One half of the cover round a turning camera head is wanted, on the -Y side of the plane that holds both axes, where it meets the other half. With x and y from the pan axis and z from the mounting face, it is held by M3 screws along Y on seats at (-49.5, -49.4, 66.5), (30, -49.4, 66.5) and (-33, -38.5, 227), and it must enclose a mechanism up to z = 246 and wiring back to x = -90 near z = 150. A tilting hub along X at z = 204 sweeps radius 31.5 from x = 9 outward, the box on it sweeps radius 53 from x = 19, limit dogs below sweep radius 41.5 round the pan axis up to z = 58 with their screws at z = 42.5 to be left in reach, a camera swings beyond x = 64, and the whole may be 280 mm high; 3,000 a year, indoors, with no load but handling.

With only handling to bear, the shell is moulded in ABS, 2.5 mm thick. It pulls straight out along Y: every outer facet has draft, the openings are half rounds at the parting plane, and the screws enter along Y too.

The body is two faceted blocks run together, a tower up to z = 249.5 and a shoulder that slopes away under the tilting box and ends at x = 55, inside the camera's swing. Edges are rounded by 11 mm.

A half collar round the hub has a 32.5 mm inside radius, 1 mm clear of the sweep. A half skirt hangs to z = 49.5 round the pan dogs with 0.75 mm to spare; it keeps falling dust out and leaves the screws at 42.5 in the open. It doesn't seal: the fixed ring that the dogs clamp has its rim at z = 46, so a slot 3.5 mm high stays open under the skirt.

The screw heads sit in wells, on seats 2.4 mm thick. The two low wells run out through the lower edge. Along the seam a tongue 1 mm thick stands 1.3 mm proud and enters the other half, which lines up the edges and shuts out light.

CAD program (CadQuery, mm):

```python
"""Front shell."""

import math
import cadquery as cq

TILT_Z = 204
CORE_DRAFT = 1.5
SHELL_R = 11
SHELL_T, LIP, TONGUE_T = 2.5, 1.5, 1
BODY_BOTTOM, BODY_TOP, BODY_HALF = 54, 249.5, 55
CREASE_Z, REAR_X, FACE_X, NOSE_X, HEEL_X = 149, -103, 9, 55, -71
SHOULDER_Z = 153.5
TOP = ((0, BODY_TOP), 90, 6)
FACE = ((FACE_X, 0), 0, 8)
SHOULDER = ((FACE_X, SHOULDER_Z), 37, 8)
NOSE = ((NOSE_X, 0), 0, 9)
BOTTOM = ((0, BODY_BOTTOM), -90, 3)
HEEL = ((HEEL_X, BODY_BOTTOM), -136, 5)
LOWER_REAR = ((REAR_X, CREASE_Z), -178.5, 6)
UPPER_REAR = ((REAR_X, CREASE_Z), 159.5, 6)
TOWER_LEAN = 7
COLLAR_D, SKIRT_D, SKIRT_Z = 70, 89.5, 49.5
LOW_SCREWS, TOP_SCREW = ((-49.5, 66.5), (30, 66.5)), (-33, 227)
LOW_SEAT, TOP_SEAT, SEAT_T, WELL_D, WELL_RUN = 49.4, 38.5, 2.4, 8.4, 8


def polar(r, angle):
    return (r * math.cos(math.radians(angle)), r * math.sin(math.radians(angle)))


def slope(angle):
    return math.tan(math.radians(angle))


def post(foot, along, d, height, draft=CORE_DRAFT):
    """A drafted round boss or cored hole, d across at its foot."""
    cone = cq.Solid.makeCone(d / 2, d / 2 - height * slope(draft), height, cq.Vector(*foot), cq.Vector(*along))
    return cq.Workplane(obj=cone)


def beyond(plane, offset=0):
    """A block that covers everything on the outer side of a plane."""
    return cq.Workplane(plane).workplane(offset=offset).rect(1000, 1000).extrude(500)


BEHIND_SEAM = cq.Plane((0, 0, 0), normal=(0, -1, 0))


def skin(inset):
    """The body on the +Y side of the seam, or the room inside it: tower and shoulder, each a faceted block with rounded edges."""
    blocks = []
    for facets in ((TOP, FACE, BOTTOM, HEEL, LOWER_REAR, UPPER_REAR), (SHOULDER, NOSE, BOTTOM, HEEL, LOWER_REAR, UPPER_REAR)):
        planes = [
            cq.Plane((x, 0, z), normal=(polar(1, angle)[0], slope(draft), polar(1, angle)[1]))
            for (x, z), angle, draft in facets
        ]
        planes += [cq.Plane((0, BODY_HALF, CREASE_Z), normal=(0, 1, lean)) for lean in (0, slope(TOWER_LEAN))]
        core = cq.Workplane("XY").box(300, 100, 300).translate((0, 30, 150))
        for plane in planes:
            core = core.cut(beyond(plane, -SHELL_R))
        core = core.solids()
        block = core.union(core.shell(SHELL_R - inset))
        blocks.append(block.cut(beyond(BEHIND_SEAM)))
    tower, shoulder = blocks
    return tower.union(shoulder)


def round_neck(plane, d, end_draft, length):
    """A half collar whose end face has draft."""
    end = cq.Plane(plane.origin, normal=plane.zDir + cq.Vector(0, slope(end_draft), 0))
    return (
        cq.Workplane(plane)
        .circle(d / 2)
        .extrude(-length)
        .cut(beyond(end))
        .cut(beyond(BEHIND_SEAM))
    )


COLLAR = cq.Plane((FACE_X + 0.3, 0, TILT_Z), normal=(1, 0, 0))
SKIRT = cq.Plane((0, 0, SKIRT_Z), normal=(0, 0, -1))
SHELL_SCREWS = [*[(at, LOW_SEAT) for at in LOW_SCREWS], (TOP_SCREW, TOP_SEAT)]


def shell_openings():
    collar, skirt = [
        cq.Workplane(plane).workplane(offset=-11).circle(d / 2 - SHELL_T).extrude(12)
        for plane, d in ((COLLAR, COLLAR_D), (SKIRT, SKIRT_D))
    ]
    return collar.union(skirt)


def well(at, y, d):
    """A drafted round for one of the shell screws. The low ones run out downward, through the shell's edge."""
    x, z = at
    run_out = WELL_RUN * (at in LOW_SCREWS)
    mouth = cq.Workplane(cq.Plane((x, y, z - run_out / 2), (0, 0, 1), (0, 1, 0)))
    if run_out:
        mouth = mouth.slot2D(run_out + d, d)
    else:
        mouth = mouth.circle(d / 2)
    return mouth.extrude(10, taper=-3)


def half_body():
    return (
        skin(0)
        .union(round_neck(COLLAR, COLLAR_D, 1, 8))
        .union(round_neck(SKIRT, SKIRT_D, 1, 8))
    )


def half_shell():
    shell = half_body().cut(skin(SHELL_T)).cut(shell_openings())
    boss_limit = skin(SHELL_T / 2)
    for at, seat in SHELL_SCREWS:
        x, z = at
        shell = (
            shell.union(well(at, seat, WELL_D + 3.2).intersect(boss_limit))
            .cut(well(at, seat + SEAT_T, WELL_D - 0.4))
            .cut(post((x, seat, z), (0, 1, 0), 3.4, SEAT_T, -1))
        )
    return shell


def seam(inset, height):
    """The seam face of the skin, raised along +Y."""
    face = skin(inset).faces("<Y").val()
    return cq.Workplane(obj=cq.Solid.extrudeLinear(face, cq.Vector(0, height, 0)))


tongue = seam(SHELL_T - TONGUE_T, LIP - 0.2).cut(seam(SHELL_T, LIP)).cut(shell_openings())
result = half_shell().mirror("XZ").union(tongue)
```
